Design the rod that links a crank high on a robot's shank to its foot.

- The ball joints at its ends are 350 mm apart, centre to centre.
- Each joint is a bought rod end with a male M6 stud. The lock nut's face lies 22 mm from the ball's centre, and 14 mm of thread stands beyond it.
- The drive gives 100 N m at its peak, on a 55 mm crank. With the toes fully pointed, only 20 degrees remain between crank and rod.
- The force may push or pull.
- The rod is exposed and gets handled, indoors.
- Ten a year.

The worst force comes with the toes pointed: 100 N m / (0.055 m × sin 20°) = 5.3 kN. In push, a slender rod fails by buckling, so stiffness decides.

A 12 mm steel rod between balls 350 mm apart buckles at about 16 kN, three times the load. At 10 mm it would be 7.6 kN, only 1.4 times. Aluminium of 12 mm would buckle at 5.9 kN, hardly above the load. So it is 12 mm steel, and 304 because a handled rod then needs no paint or plating.

The length is 350 - 2 × 22 = 306 mm. Both ends are tapped M6 to 17 mm, 3 mm deeper than the studs reach, which leaves room to adjust. Three millimetres of wall remain round the thread. The drawn bar's surface needs no machining, so the work is sawing, facing the ends square for the lock nuts, drilling, tapping, breaking the edges and passivating.

The model, in OpenSCAD:

```openscad
// Ankle rod.

$fn = 96;

eps = 0.01;

M6_PITCH = 1;
SHANK = 350;  // between the ball joints' centres
ANKLE_ROD_D = 12;

// ankle rod end
bore = 6;
neck = 22;  // centre to the rod's end
stud = 36;  // centre to the stud's tip

half = SHANK / 2 - neck;

// A hole that goes down into a face at z = 0.
module hole(d, depth) {
    translate([0, 0, -depth])
        cylinder(d = d, h = depth + eps);
}

// Blind thread, with the tap drill running on for three pitches.
module tapped(m, pitch, depth) {
    hole(m, depth);
    hole(m - pitch, depth + 3 * pitch);
}

difference() {
    cylinder(d = ANKLE_ROD_D, h = 2 * half, center = true);
    for (turn = [0, 180])
        rotate([turn, 0, 0])
            translate([0, 0, half])
                tapped(bore, M6_PITCH, stud - neck + 3);
}
```
